- Joins the two felt halves of a drone's medicine pouch along one long side, so that it opens like a case.
- Closed pouch: 148 x 198 mm in plan with 59 mm corners, so each long side is straight for 80 mm. It is 70 mm high, with rounded edges of 14 mm radius below and 18 mm above.
- A zip 530 mm long closes the rest. Sewn on, it runs 1 mm outside the felt, where the way round is 597 mm.
- The hinge is sewn to both halves and must not fray.
- Load: with the zip open, it holds the lower half and part of 1 kg of medicine.
- It opens several times a day, near the sea. 50 a year.

Cloth bends for years without a pin and can be sewn to felt, so the hinge is a band of nylon cloth, 1 mm thick. Laser cutting melts the edge, which seals it against fraying.

The zip leaves 597 - 530 = 67 mm open, and the band is 66 mm wide to fill that. This is less than the 80 mm of straight side, so the fold line stays straight. Round a corner it would pucker and resist opening.

The band covers the full side: 38 mm of flat, then a quarter turn round each edge, 14 mm radius below and 18 mm above. Laid out it is about 90 mm long. That gives each half a long strip to sew to, so the load doesn't hang on one seam at the felt's rim. Ironing sets the two curves before sewing.

The model, in build123d:

```python
"""Pouch hinge. A band of cloth round one side of both shells, between the zip's ends; x is upward and z inward."""

from build123d import *

BEND_R = 1.5
POUCH_Z = 32
POUCH_TOP = 102
ZIP_T = 1
POUCH_BOTTOM_R, POUCH_TOP_R = 14, 18
HINGE_W, HINGE_FLAT = 66, POUCH_TOP - POUCH_TOP_R - POUCH_BOTTOM_R - POUCH_Z
UP = (Align.CENTER, Align.CENTER, Align.MIN)
SIGNS = (-1, 1)


def bend_section(t, radius=BEND_R):
    """A quarter bend about the origin, in the first quadrant."""
    with BuildSketch() as arc:
        Circle(radius + t)
        Circle(radius, mode=Mode.SUBTRACT)
        Rectangle(radius + t, radius + t, align=(Align.MIN, Align.MIN), mode=Mode.INTERSECT)
    return arc.sketch


with BuildPart() as hinge:
    Box(HINGE_FLAT, HINGE_W, ZIP_T, align=UP)
    for s, radius in zip(SIGNS, (POUCH_BOTTOM_R, POUCH_TOP_R)):
        with BuildSketch(Plane((s * HINGE_FLAT / 2, 0, radius + ZIP_T), x_dir=(s, 0, 0), z_dir=(0, s, 0))):
            add(bend_section(ZIP_T, radius))
        extrude(amount=HINGE_W / 2, both=True)

result = hinge.part
```
